Design the piece that stops a robot vacuum's battery pack from rattling in its well.

- The pack is 70 × 37 × 37 mm and weighs 200 g. Its long edges are rounded at 9 mm and its end edges at 1 mm, so its flat top is 68 × 19 mm.
- The well's flat roof lies 1.4 mm above the pack. With tolerances the gap may be anything from 1.0 to 1.8 mm.
- The pack is pushed up from below and held by a screwed cover, which the piece must not force open.
- The owner changes the pack with the robot upside down, so the piece must not fall out.
- 200,000 a year.

A gap that varies by 0.8 mm needs something soft, not a rib. I use 2 mm foam. At the nominal 1.4 mm it is squeezed by 30%; at 1.8 mm it still presses by 10%, and at 1.0 mm it is at half its thickness.

The pad measures 30 × 12 mm. That lies inside the pack's 19 mm flat, so the foam meets no rounded edge, and the small area keeps the push on the cover low. The corners have a 2 mm radius, so they don't peel easily. It is die-cut from self-adhesive sheet and stuck to the roof, where it stays when the pack comes out.

The model, in FreeCAD:

```python
"""Battery pad."""

import FreeCAD as App
import Part
from FreeCAD import Vector

GASKET_T = 2


def oblong(width, depth, height, at=(0, 0), radius=0):
    box = Part.makeBox(width, depth, height, Vector(at[0] - width / 2, at[1] - depth / 2, 0))
    if not radius:
        return box
    uprights = [e for e in box.Edges if e.BoundBox.ZLength > height / 2]
    return box.makeFillet(radius, uprights)


cushion = oblong(30, 12, GASKET_T, radius=2)

result = cushion
Part.show(result)
```
